Behind its solar panels, a survey boat carries an electronics box on an open welded frame. This piece covers the frame there and supports the box.

Datum: centreline, middle of the last cross rib, frame top; distances run astern.

- Rib and rails are 40 wide. The frame's outside is ±590 as far as 60, then narrows straight to ±290 at 270.
- A deck sheet ends 0.5 ahead of the datum.
- Frame pilots for 4.2 mm screws: 0 and ±490 at 13; ±200 at 250.
- Box: 280 × 150, 3 kg; M4 feet at ±128, 149 and 221.
- Sockets under the box, with collars up to 27 mm: on the centreline at 141, 175 and 209.
- A 30 mm mast passes through at 46, leaning 22° aft.
- Antenna with M6 stud: 196 to port, at 175.
- Sun and salt spray; 6 a year.

Everything here is a flat outline with holes, so it is one laser-cut blank, with no bends. 5052-H32 resists salt spray well, and powder coating covers it.

The box's aft edge stands over the stern rail, and the rest over the clear span of 210 mm between rail and rib. Even with all 3 kg in the middle of that span, a 280 mm wide strip of 2 mm sheet sags only about 0.5 mm, so no stiffener is needed.

The edge stays 6 mm inside the frame's outline, which keeps the cut edge away from hands and knocks. At the front it stops 0.5 mm behind the datum, leaving a 1 mm joint to the next sheet.

The socket holes are 30 mm, so the 27 mm collars pass and seat on the box itself. The leaning mast cuts the plate in an ellipse about 33 mm long; a 35 × 31 mm slot clears it. Screw holes are 4.5 mm, and the antenna's is 6.6.

The model, in build123d:

```python
"""Aft plate. x runs to port, y astern and z up from the frame's top; the brief's datum, the middle of the last rib, lies at y = 1380."""

import math
from build123d import *

TUBE_W = 40
DECK_HALF, DECK_FRONT, DECK_CORNER, DECK_AFT, QUARTER = 590, -1370, 1440, 1650, 55  # QUARTER: degrees by which the aft corners are cut
BAY = 546
RIBS_Y = [DECK_FRONT + TUBE_W / 2 + k * BAY for k in range(1, 6)]
AFT_PLATE_T = 2
BORDER = 6
DECK_SCREWS_X, DECK_SCREW_Y, AFT_SCREW_X = (-490, 0, 490), 13, 200  # DECK_SCREW_Y: from the middle of a rib
AFT_HOLES = [(x, RIBS_Y[-1] + DECK_SCREW_Y) for x in DECK_SCREWS_X] + [(s * AFT_SCREW_X, DECK_AFT - TUBE_W / 2) for s in (-1, 1)]
MAST_Y = 1426
MAST_D = 30
BOX_Y = 1565
BOX_FEET = [(x, y) for x in (-128, 128) for y in (-36, 36)]
BOX_SOCKETS, PLATE_PORT_D = {"aerial": -44, "port": -10, "starboard": 24}, 30  # y, in the floor, over holes in the aft plate
GNSS_AT = (196, 1555)
CLEAR = {3: 3.4, 4: 4.5, 5: 5.5, 6: 6.6, 8: 9, 12: 12.4, 16: 16.2, 20: 20.2}

side, aft = DECK_HALF - BORDER, DECK_AFT - BORDER
corner = DECK_CORNER - BORDER * math.tan(math.radians(QUARTER / 2))
stern = side - (aft - corner) * math.tan(math.radians(QUARTER))
with BuildPart() as plate:
    with BuildSketch() as outline:
        Polygon((-side, RIBS_Y[-1] + 0.5), (side, RIBS_Y[-1] + 0.5), (side, corner), (stern, aft), (-stern, aft), (-side, corner), align=None)
        fillet(outline.vertices(), 2)
        with Locations(*AFT_HOLES, *[(x, BOX_Y + y) for x, y in BOX_FEET]):
            Circle(CLEAR[4] / 2, mode=Mode.SUBTRACT)
        with Locations(*[(0, BOX_Y + y) for y in BOX_SOCKETS.values()]):
            Circle(PLATE_PORT_D / 2, mode=Mode.SUBTRACT)
        with Locations((0, MAST_Y + 0.5)):
            SlotOverall(MAST_D + 5, MAST_D + 1, rotation=90, mode=Mode.SUBTRACT)
        with Locations(GNSS_AT):
            Circle(CLEAR[6] / 2, mode=Mode.SUBTRACT)
    extrude(amount=AFT_PLATE_T)

result = plate.part
```
